- Joins the undriven end of an auger's tube to the stub shaft that runs in its bearing. Datum: the tube's end face.
- Tube: 304, 60 mm outside and 50 mm inside.
- Stub: 304, 29.98 mm across, reaching 50 mm into the tube, with an M6 thread in its outer end to pull it by. It must pull out endways, since the auger can't leave its hood otherwise.
- An M12 bolt crosses tube and stub 34 mm inside the end.
- The bearing's inner end is 24 mm outside the tube, and its middle about 46 mm.
- A jammed stone loads the bearing with up to 3.2 kN sideways. No drive torque passes here.
- Sandy water gets in everywhere.
- 60 a year.

The stub must be held straight yet come out again, so the bush gives it a long, easy bore. Sand still creeps into the gap, and 304 galls on 304, so the stub goes in with waterproof grease and is pulled out by its M6 thread. It is turned from 65 mm 304 round bar, drilled and bored, and is welded to the tube. Hollow bar won't do: the usual 63 mm size has a hole of 32 mm or more, wider than the bore.

The bore is 30.10 mm, 0.12 mm over the stub, and 57 mm long, nearly twice its diameter. A short bush would let the stub tilt when the bearing is pushed sideways.

The body is 49.6 mm across and goes 52 mm into the tube, 2 mm further than the stub. A 5 mm collar of the tube's own 60 mm outside stops it at the end face and gives the weld a flush seam. It leaves 19 mm to the bearing.

The 12.2 mm cross hole, 34 mm in, is drilled through tube and bush together after welding, so the bolt always lines up.

CAD program (FreeCAD, mm):

```python
"""Idle bush."""

import FreeCAD as App
import Part
from FreeCAD import Vector

X = Vector(1, 0, 0)
Z = Vector(0, 0, 1)
AUGER_TUBE_D, AUGER_TUBE_WALL, AUGER_TUBE_L = 60, 5, 652
AUGER_SHAFT_D = 29.98
AUGER_BUSH_L = 52
AUGER_BUSH_COLLAR = 5
AUGER_BOLT_Y = 292


def cross_hole(d, z, bore=12.2):
    return Part.makeCylinder(bore / 2, d + 2, Vector(d / 2 + 1, 0, z), -X)


AUGER_BUSH_D = AUGER_TUBE_D - 2 * AUGER_TUBE_WALL - 0.4

bore = AUGER_SHAFT_D + 0.12
chamfer = 1
section = Part.makePolygon([
    Vector(bore / 2, 0, -AUGER_BUSH_L),
    Vector(AUGER_BUSH_D / 2 - chamfer, 0, -AUGER_BUSH_L),
    Vector(AUGER_BUSH_D / 2, 0, -AUGER_BUSH_L + chamfer),
    Vector(AUGER_BUSH_D / 2, 0, 0),
    Vector(AUGER_TUBE_D / 2, 0, 0),
    Vector(AUGER_TUBE_D / 2, 0, AUGER_BUSH_COLLAR - chamfer),
    Vector(AUGER_TUBE_D / 2 - chamfer, 0, AUGER_BUSH_COLLAR),
    Vector(bore / 2 + chamfer, 0, AUGER_BUSH_COLLAR),
    Vector(bore / 2, 0, AUGER_BUSH_COLLAR - chamfer),
    Vector(bore / 2, 0, -AUGER_BUSH_L),
])
bush = Part.Face(section).revolve(Vector(0, 0, 0), Z, 360)
bush = bush.cut(cross_hole(AUGER_BUSH_D, AUGER_BOLT_Y - AUGER_TUBE_L / 2))

result = bush
Part.show(result)
```
